This rod pulls a robot's lower arm upright: it links the piston of a spring balancer to the eye on the robot's frame. The pull swings between 6 and 20 kN with every move of the arm, over a stroke of up to 275 mm. Between the face of the eye and the floor of the piston, on which the rod's ends bear, lie 810 mm. The eye is joined by an M20 stud that projects 28 mm, the piston by an M20 screw that projects 26 mm. The rod slides in plain bushes and a rubber wiper, which are bought to suit it. Its eye is also loaded sideways with about 420 N, up to 387 mm beyond the outer bush. Flour dust and water settle on the rod. 500 a year.

A rod of 40 mm leaves 10 mm of wall round the M20 threads. Over that ring of 940 mm², 20 kN is only 21 MPa. Bending at the outer bush is 420 N × 387 mm = 163 Nm, or 26 MPa. A 30 mm rod would still be strong enough, but would leave just 5 mm round the threads.

C45 is enough for these stresses. What wears is the surface, since dust sticks to it and the wiper scrapes it off at every stroke. The bar is therefore ground under size and hard-chromed up to 39.96 mm, which gives a running fit in 40 mm bushes and keeps rust away.

The rod is plain from end to end, 810 mm long, and both ends are alike: an M20 thread 34 mm deep, longer than stud or screw, and a chamfer that leads the rod through wiper and bushes.

The model, in CadQuery:

```python
"""Piston rod."""

import cadquery as cq

PISTON_ROD_D = 40
PISTON_ROD_L = 810
PITCH = 2.5
THREAD = 20
THREAD_DEPTH = 34
CHAMFER = 1

# Diameter and full depth of the drill that goes first.
drill_d = THREAD - PITCH
drill_depth = THREAD_DEPTH + 2 * PITCH

end_thread = (
    cq.Workplane("XZ", origin=(0, 0, PISTON_ROD_L))
    .polyline([
        (0, 0),
        (THREAD / 2, 0),
        (THREAD / 2, -THREAD_DEPTH),
        (drill_d / 2, -THREAD_DEPTH),
        (drill_d / 2, -drill_depth),
        (0, -drill_depth - 0.3 * drill_d),
    ])
    .close()
    .revolve(360, (0, 0), (0, 1))
)

result = (
    cq.Workplane("XY")
    .circle((PISTON_ROD_D - 0.04) / 2)
    .extrude(PISTON_ROD_L)
    .faces("<Z or >Z")
    .edges()
    .chamfer(CHAMFER)
    .cut(end_thread)
    .cut(end_thread.mirror("XY", (0, 0, PISTON_ROD_L / 2)))
)
```
